Small anchors hold the curved ABS skins of a robot's book compartment to the plates at its bottom and top. Eight go into each robot, 800 a year.

Datum: the compartment's vertical axis. The skin's inside has a radius of 210 mm and must show no fixings outside. The plates are flat, 6 mm thick at the bottom and 4 mm at the top. Each has a 4.5 mm hole at radius 199 mm for a 3.5 × 13 mm tapping screw, driven from the plate's far side.

Room: a drawer passes inside radius 188 mm, its underside 19 mm above the bottom plate. Its slides lie in that gap, on the plate, and come just as far out beside two of the anchors. A door frame swings past 14 mm to one side of the screw.

Count on a 100 N pull at a single anchor. Skins come off for repair a few times in their life.

Nothing may show outside, so the block is bonded to the skin with methacrylate adhesive and screwed to the plate. Printed in ABS, it bonds as readily as the skin and expands with it.

Its outer face is curved to the skin's 210 mm radius, so the adhesive film stays thin. That face is 24 wide and 14 high, 336 mm²; a 100 N pull gives 0.3 MPa. The inner end stops at radius 190, clear of the drawer and its slides, and 12 mm to each side of the screw stays clear of the door frame.

A 2.8 mm pilot hole runs through the full height, so the same block works upright on the bottom plate or hung from the top one. The screw bites 7 mm through the thicker plate and 9 mm through the thinner.

CAD program (CadQuery, mm):

```python
"""Skin block."""

import math

import cadquery as cq

PILOT = {2.2: 1.7, 2.9: 2.3, 3.5: 2.8}  # pilot holes of tapping screws
BLOCK_W = 24
DRUM_R = 214
SKIN_T = 4
SKIN_IN = DRUM_R - SKIN_T
SKIN_BLOCK_IN = 190
SKIN_BLOCK_H = 14
SKIN_BLOCK_R = 199


def bonded_block(inner, outer, height):
    y = BLOCK_W / 2
    x = math.sqrt(outer**2 - y**2)
    return (
        cq.Workplane("XY")
        .moveTo(inner, -y)
        .lineTo(x, -y)
        .threePointArc((outer, 0), (x, y))
        .lineTo(inner, y)
        .close()
        .extrude(height)
    )


result = (
    bonded_block(SKIN_BLOCK_IN, SKIN_IN, SKIN_BLOCK_H)
    .faces(">Z")
    .workplane(origin=(SKIN_BLOCK_R, 0, SKIN_BLOCK_H))
    .hole(PILOT[3.5])
)
```
